- Floor of a centrifuge's swinging basket; soil models are bolted on top.
- Origin: centre of the top face; x is the long direction, y the short.
- Models: up to 700 × 500 mm, M12 screws on a 100 mm grid. In flight a model presses with 450 kN, and the part itself feels about 248 g.
- It hangs between two steel hangers, their inner faces at y = ±255 mm. Their feet are 50 mm thick, 540 mm wide and reach 130 mm below the top.
- Each hanger connects by two 60 mm pins at x = ±200 mm, 65 mm below the top. They enter 90 mm, and each is drawn in by an M16 screw that reaches 124 mm in.
- Fairing frames lie at y = ±305 mm, with M10 screws at x = ±312 mm, 30 and 85 mm down.
- Every kilogram saved unloads the pivots by 2.4 kN.
- Three a year.

Its own weight counts 248-fold, so I want a light, deep section with no welds in the load path. I mill it from 7050-T7451 plate, 710 × 610 × 130 mm. At three a year, machining time costs less than a welding fixture and its inspection.

Sixteen cells, 92 mm deep, open downward and bring it to about 85 kg. Their 16 mm corners let a stout cutter reach the bottom. The 38 mm deck holds 35 M12 threads drilled 29 mm deep without breaking through. Ribs 100 mm wide stay solid round the pin bores, with 20 mm each side.

Model and platform together pull about 656 kN across 510 mm, which bends mid-span to about 50 MPa. The bore mouths are worse and need a strain test: they see about 280 MPa, 155 of it across the plate's thickness. That way thick 7075-T6 resists stress corrosion only to about 50 MPa, and could crack in service. So I chose 7050-T7451, which stands about 240 MPa that way, at nearly the same weight.

Recesses 50 mm deep take the hangers' feet, and the corners left beside them carry the frames' screws.

CAD program (build123d, mm):

```python
"""Platform, of 7050-T7451 plate. Here z = 0 is the basket's pivot axis, 615 above the centre of the top face."""

from build123d import *

UP = (Align.CENTER, Align.CENTER, Align.MIN)
DOWN = (Align.CENTER, Align.CENTER, Align.MAX)
CUT = Mode.SUBTRACT
PITCH = {3: 0.5, 4: 0.7, 5: 0.8, 6: 1, 8: 1.25, 10: 1.5, 12: 1.75, 16: 2, 20: 2.5, 24: 3, 30: 3.5}
TAP_DRILL = {3: 2.5, 4: 3.3, 5: 4.2, 6: 5, 8: 6.8, 10: 8.5, 12: 10.2, 16: 14, 20: 17.5, 24: 21}
LEAD_IN = 1
ARM_Y = 280
PLATFORM_RADIUS = 1800
PIVOT_X = -1185
PLATFORM_TOP = -(PLATFORM_RADIUS + PIVOT_X)  # below the pivot
HANGER_T = 50
PLATFORM_L, PLATFORM_T = 710, 130
PLATFORM_W = 2 * ARM_Y + HANGER_T
PLATFORM_BOTTOM = PLATFORM_TOP - PLATFORM_T
RECESS_L, RECESS_ROUND, CELL_DEPTH, CELL_ROUND = 570, 12, 92, 16
CELL_ROWS = (-183, -61, 61, 183)
CELLS = [(x, y, w, 105) for y in CELL_ROWS for x, w in ((-295, 90), (-80, 140), (80, 140), (295, 90))]
SCALLOP = (12, 70)  # depth and width of the rectangular notches in the end walls' lower edges, one at each row of cells
PAYLOAD_HOLES = [(x, y) for x in range(-300, 301, 100) for y in range(-200, 201, 100)]  # M12 grid of 100
STUD_X = 200
STUD_Z = -680
STUD_D = 60
STUD_SEAT = 92
STUD_THREAD = 38
FRAME_SCREWS, FRAME_THREAD = [(side * 312, z) for side in (1, -1) for z in (-645, -700)], 24


def facing(point, normal):
    return Location(Plane(origin=point, z_dir=normal))


def on_top(points, z, at=(0, 0)):
    return [Pos(at[0] + x, at[1] + y, z) for x, y in points]


def drill(places, d, depth, above=0):
    """Holes into a face; each place has its z pointing out of the metal."""
    with Locations(*[place * Pos(0, 0, above) for place in places]):
        Cylinder(d / 2, depth + above, align=DOWN, mode=CUT)


def tap_depths(d, depth=None):
    """How deep a blind hole is threaded, and how deep it is drilled."""
    return depth or 2 * d, (depth or 2 * d) + 3 * PITCH[d]


def tap(places, d, depth=None, above=0):
    thread, core = tap_depths(d, depth)
    drill(places, d, thread, above)
    drill(places, TAP_DRILL[d], core)


def seat(places, d, depth):
    """A bore with its lead-in."""
    drill(places, d, depth)
    with Locations(*places):
        Cone(d / 2 - LEAD_IN, d / 2 + LEAD_IN, 2 * LEAD_IN, align=DOWN, mode=CUT)


STUDS = [(STUD_X, STUD_Z), (-STUD_X, STUD_Z)]
PLATFORM_SEATS = [facing((x, side * (ARM_Y - HANGER_T / 2), z), (0, side, 0)) for side in (-1, 1) for x, z in STUDS]
PLATFORM_TAPS = [facing((x, side * PLATFORM_W / 2, z), (0, side, 0)) for side in (-1, 1) for x, z in FRAME_SCREWS]
SCALLOPS = [(end * PLATFORM_L / 2, y) for end in (-1, 1) for y in CELL_ROWS]


def platform_outline():
    with BuildSketch() as sketch:
        Rectangle(PLATFORM_L, PLATFORM_W)
        with Locations((0, PLATFORM_W / 2), (0, -PLATFORM_W / 2)):
            RectangleRounded(RECESS_L, 2 * HANGER_T, RECESS_ROUND, mode=CUT)
    return sketch.sketch


with BuildPart() as part:
    extrude(Pos(0, 0, PLATFORM_BOTTOM) * platform_outline(), PLATFORM_T)
    with BuildSketch(Plane.XY.offset(PLATFORM_BOTTOM)):
        for x, y, w, h in CELLS:
            with Locations((x, y)):
                RectangleRounded(w, h, CELL_ROUND)
    extrude(amount=CELL_DEPTH, mode=CUT)
    with Locations(*on_top(SCALLOPS, PLATFORM_BOTTOM)):
        Box(4 * CELL_ROUND, SCALLOP[1], SCALLOP[0], align=UP, mode=CUT)
    tap(on_top(PAYLOAD_HOLES, PLATFORM_TOP), 12)
    seat(PLATFORM_SEATS, STUD_D, STUD_SEAT)
    tap([place * Pos(0, 0, -STUD_SEAT) for place in PLATFORM_SEATS], 16, STUD_THREAD)
    tap(PLATFORM_TAPS, 10, FRAME_THREAD)

result = part.part
```
